- Removable tail of a small classroom robot. It holds the battery and a rolling ball, and takes push-in add-ons on top.
- Datum: centre of the body's end face at floor level; x outward, y left looking outward, z up, mm.
- Body: two dovetail rails at y ±26, 8 wide at the face, 12 at the tip, 3.5 proud, z 17.5–44.6; their feet are 0.1 bigger all round up to z 22, tapering off by z 24. The module lowers over them and rests on the deck at z 45, free for 12 inward. A sprung nose, y 5.5–9.5, 1.2 proud, underside z 21.6, stops it lifting.
- Battery holder: 16 x 63 x 58, 120 g, one large face open and turned outward, walls 1.5, four upright cells 15 apart. It goes in and out by hand; top below z 90.
- Ball: 25.4 diameter, loose, 0.4 above the floor.
- Reach: at most x 85.
- A hand presses 50 N above the ball.
- 50 a year, indoors.

The battery decides the shape. Laid flat, the holder would crowd out the ball or cover it. On edge it needs 16 mm, and its top comes to z 79.5.

It stands on the 45° chamfers of a 25 x 70 mm pocket. Those chamfers also shorten the bridge when the PETG module is printed top face down. One cheek is fixed; the other is a 1.6 mm spring whose nub overlaps the holder's end wall by 0.8 mm. Add-ons push into 5 mm channels round the pocket.

The ball sits in a lug 62 mm out, and its seat passes a 50 N press straight to the floor. A finger 11 mm wide and 32 mm long closes 1.4 mm under the ball. It bends across the layers, so its length matters: 1.2 mm of travel strains a 4 mm root by 3 x 4 x 1.2 / (2 x 32²) = 0.7 %. A 10 mm hole above lets a pencil push the ball out.

The model, in CadQuery:

```python
"""Rear module."""

import math
import cadquery as cq

SLIDE = 0.2  # clearance a side in printed slides
LEAD = 0.5  # lead-in chamfers
PRELOAD = 0.2  # springs are drawn so far into what they press on
BODY_W = 100
BODY_Z, DECK_Z = 17.5, 45
DOVETAIL_Y, DOVETAIL_ROOT, DOVETAIL_TIP, DOVETAIL_DEEP = 26, 8, 12, 3.5
SEAT_H, SEAT_TAPER, SEAT_PLAY = 4.5, 2, 0.1  # the rail's foot and the socket's head close to a push fit over the last of the slide, so that a module hardly rocks
LEAF_Y = (-10.3, 9.5)
LEAF_GAP = 0.8
DETENT_Z, DETENT_W, DETENT_H = 21.6, 4, 1.2
DETENT_ROOM = 0.5  # in the notch under the nose, as both ledges are printed as overhangs
TOP_Z = 47.5
OVERLAP = 10
EDGE_R = 2.2
EDGE_CUT = 0.2  # the top face cuts the rounded edges short, as it lies on the printer's bed
CHANNEL_W, CHANNEL_DEEP = 5, 5
REAR_L, REAR_Z = 46.5, 23.8
REAR_CHANNEL_X, REAR_CHANNEL_Y = (5.1, 43.2), 46.6
POCKET_X, POCKET_L, POCKET_W, POCKET_R = 22.5, 25, 70, 5
POCKET_Z, POCKET_CHAMFER = 20, 5
POCKET_WALL = 2.2
GUIDE_TOP, GUIDE_END = 46.5, 13  # two sloping cheeks in the pocket's +y end keep the cell holder upright
CATCH_T, CATCH_W, CATCH_OVER, CATCH_HEEL = 1.6, 4, 0.8, 40  # the outer cheek is a spring, whose nub clicks over the holder's end wall
LUG_D, LUG_HOLE, LUG_OUT = 30.6, 10, 15.5
SKIRT_Z = 9.2
ARCH_W, ARCH_Z = 14, 25.7
FINGER_W, FINGER_L, SLIT_W = 11, 32, 0.9  # a spring finger at the lug's end keeps the ball in, and the rest of the skirt takes knocks
FINGER_OVER, LIP_H = 1.4, 0.8  # its lip closes so far under the ball
SEAT_D = 20  # the arch leaves this much of the seat whole
BALL_D = 25.4
REAR_BALL_Z = BALL_D / 2 + 0.4
CELL_PITCH = 15
TRAY_T = 16
TRAY_W = 63
TRAY_WALL = 1.5
TRAY_Z = POCKET_Z + TRAY_W / 2 - (POCKET_W / 2 - POCKET_CHAMFER)  # its ends stand on the floor's chamfers


def block(x, y, z):
    """A box between two values on each axis."""
    centre = (sum(x) / 2, sum(y) / 2, sum(z) / 2)
    return cq.Workplane("XY", origin=centre).box(x[1] - x[0], y[1] - y[0], z[1] - z[0])


def both(width):
    """The two ends of a width that is centred on zero."""
    return -width / 2, width / 2


def across(y):
    """The x-z plane at y; a sketch on it extrudes toward -y."""
    return cq.Workplane("XZ", origin=(0, y, 0))


def dovetail(y, z, grow=0):
    """The section of a body rail at height z, grown for its socket and further for the socket's lead-in."""
    flare = (DOVETAIL_TIP - DOVETAIL_ROOT) / 2 / DOVETAIL_DEEP
    root, deep = DOVETAIL_ROOT / 2 + grow * math.hypot(1, flare), DOVETAIL_DEEP + grow
    tip = root + flare * deep
    points = ((0, y - root), (deep, y - tip), (deep, y + tip), (0, y + root))
    return cq.Wire.makePolygon([cq.Vector(px, py, z) for px, py in points], close=True)


def detent(grow=0, room=0):
    """The catch's nose, with a 20 degree ramp on top and a square ledge underneath; grown, it is the module's notch."""
    out, low = DETENT_H + grow, DETENT_Z - room
    return (
        across(LEAF_Y[1] + 2 * grow)
        .polyline([(0, low), (out, low), (out, DETENT_Z + 1 + grow), (0, DETENT_Z + 1 + grow + out / math.tan(math.radians(20)))])
        .close()
        .extrude(DETENT_W + 4 * grow)
    )


def channel(length):
    """A round-bottomed add-on channel along y, centred on the origin and open at the modules' top."""
    return cq.Workplane("XZ", origin=(0, 0, TOP_Z)).slot2D(2 * CHANNEL_DEEP, CHANNEL_W, 90).extrude(length / 2, both=True)


def end_module(shell, length, bottom, ball_z):
    """Gives a module's shell its top plate, dovetail sockets, catch notch and ball caster."""
    bore, skin, throat = BALL_D / 2 + SLIDE, LUG_D / 2, BALL_D / 2 - FINGER_OVER
    lip = ball_z - math.sqrt(bore**2 - throat**2)
    tip, root = min(lip - LIP_H, SKIRT_Z), lip + FINGER_L
    centre = cq.Workplane("XY", origin=(0, 0, ball_z))
    socket = (
        centre.sphere(bore)
        .union(cq.Workplane("XY").circle(bore).extrude(ball_z))
        .union(cq.Workplane("XY", origin=(0, 0, ball_z)).circle(LUG_HOLE / 2).extrude(TOP_Z))
        .union(cq.Workplane(obj=cq.Solid.makeCone(bore + LEAD, bore, LEAD, cq.Vector(0, 0, SKIRT_Z))))  # lead-in
        .union(block((throat - SLIT_W, LUG_D), both(FINGER_W + 2 * SLIT_W), (SKIRT_Z, root)))  # room round the finger
    )
    finger = (  # long, as it bends across its layers
        cq.Workplane("XZ")
        .polyline([(throat, root), (skin, root), (skin, SKIRT_Z + LEAD), (skin - SKIRT_Z + tip, tip), (throat + LEAD, tip), (throat, tip + LEAD)])
        .close()
        .extrude(FINGER_W / 2, both=True)
        .intersect(cq.Workplane("XY").cylinder(2 * TOP_Z, skin))
        .cut(cq.Workplane("XY", origin=(0, 0, ball_z)).sphere(bore))
    )
    ball = length + LUG_OUT
    seat = cq.Workplane("XY", origin=(ball, 0, 0)).cylinder(2 * TOP_Z, SEAT_D / 2)
    arch = (
        cq.Workplane("XZ", origin=(ball, 0, 0))
        .slot2D(2 * ARCH_Z, ARCH_W, 90)
        .extrude(LUG_D, both=True)
        .cut(seat)
    )
    module = (
        shell.cut(block((-OVERLAP, ball), both(2 * BODY_W), (TOP_Z, 2 * TOP_Z)))
        .union(block((-OVERLAP, SLIDE), both(BODY_W), (DECK_Z, TOP_Z)))
        .union(block((length - EDGE_R, ball), both(LUG_D), (bottom, TOP_Z)))
        .union(cq.Workplane("XY", origin=(ball, 0, SKIRT_Z)).circle(LUG_D / 2).extrude(TOP_Z - SKIRT_Z))
        .cut(socket.translate((ball, 0, 0)))
        .union(finger.translate((ball, 0, 0)))
        .cut(arch)
    )
    for y in (DOVETAIL_Y, -DOVETAIL_Y):
        sections = ((BODY_Z, SLIDE + LEAD), (BODY_Z + 1, SLIDE), (DECK_Z - SEAT_H - SEAT_TAPER, SLIDE), (DECK_Z - SEAT_H, SEAT_PLAY), (DECK_Z, SEAT_PLAY))
        rail = cq.Solid.makeLoft([dovetail(y, z, grow) for z, grow in sections], True)
        module = module.cut(cq.Workplane(obj=rail))
    return module.cut(detent(SLIDE, DETENT_ROOM))


rim = cq.Sketch().rect(POCKET_L, POCKET_W).vertices().fillet(POCKET_R)
floor = cq.Sketch().rect(POCKET_L - 2 * POCKET_CHAMFER, POCKET_W - 2 * POCKET_CHAMFER).vertices().fillet(0.3)
pocket = (
    cq.Workplane("XY", origin=(POCKET_X, 0, POCKET_Z + POCKET_CHAMFER))
    .placeSketch(rim)
    .extrude(TOP_Z - POCKET_Z - POCKET_CHAMFER)
    .union(
        cq.Workplane("XY", origin=(POCKET_X, 0, POCKET_Z))
        .placeSketch(floor, rim.moved(cq.Location(cq.Vector(0, 0, POCKET_CHAMFER))))
        .loft()
    )
)

belly = (  # under the pocket
    block((SLIDE, POCKET_X + POCKET_L / 2 + POCKET_WALL), both(POCKET_W + 2 * POCKET_WALL), (BODY_Z, REAR_Z))
    .edges("|Z and >X")
    .fillet(POCKET_R + POCKET_WALL)
)
shell = (
    block((SLIDE, REAR_L), both(BODY_W), (REAR_Z, TOP_Z + EDGE_CUT))
    .faces(">Z")
    .edges("not <X")
    .fillet(EDGE_R)
    .union(belly)
    .cut(pocket)
)

# The cell holder stands on the pocket's chamfers, between a fixed cheek and a sprung one
inner, outer = (POCKET_X + x for x in both(TRAY_T + 2 * SLIDE))
wall, stop, ledge = POCKET_W / 2, TRAY_W / 2 + SLIDE, TRAY_Z + TRAY_WALL
left = POCKET_X - POCKET_L / 2


def cheek(x, thick, start, end, bottom):
    """A wall from x toward +x, between two values of y, with the guides' sloping top."""
    rise = GUIDE_TOP - wall
    return (
        cq.Workplane("YZ", origin=(x, 0, 0))
        .polyline([(start, bottom), (end, bottom), (end, rise + end), (start, rise + start)])
        .close()
        .extrude(thick)
    )


shell = (
    shell.union(cheek(left, inner - left, GUIDE_END, wall, POCKET_Z))
    .cut(block((outer - CATCH_OVER - LEAF_GAP, outer + CATCH_T + 2 * CATCH_OVER), (GUIDE_END - LEAF_GAP, stop), (POCKET_Z, POCKET_Z + POCKET_CHAMFER)))
    .union(cheek(left, POCKET_L, stop, wall, POCKET_Z))
    .union(cheek(outer, CATCH_T, GUIDE_END, stop, TRAY_Z))
)

rise = math.tan(math.radians(90 - CATCH_HEEL))
crest, foot = outer - SLIDE - CATCH_OVER, ledge - (SLIDE + PRELOAD) * rise
peak = foot + (outer - crest) * rise
nub = (
    across(CELL_PITCH + CATCH_W / 2)
    .polyline([(outer, foot), (crest, peak), (outer, peak + 2 * (outer - crest)), (outer + CATCH_T, peak + 2 * (outer - crest)), (outer + CATCH_T, foot)])
    .close()
    .extrude(CATCH_W)
)
shell = shell.union(nub)

start, end = REAR_CHANNEL_X
shell = shell.cut(channel(2 * REAR_CHANNEL_Y).translate((end - CHANNEL_W / 2, 0, 0)))
for y in both(2 * REAR_CHANNEL_Y - CHANNEL_W):
    shell = shell.cut(channel(end - start).rotate((0, 0, 0), (0, 0, 1), 90).translate(((start + end) / 2, y, 0)))

result = end_module(shell, REAR_L, REAR_Z, REAR_BALL_Z)
```
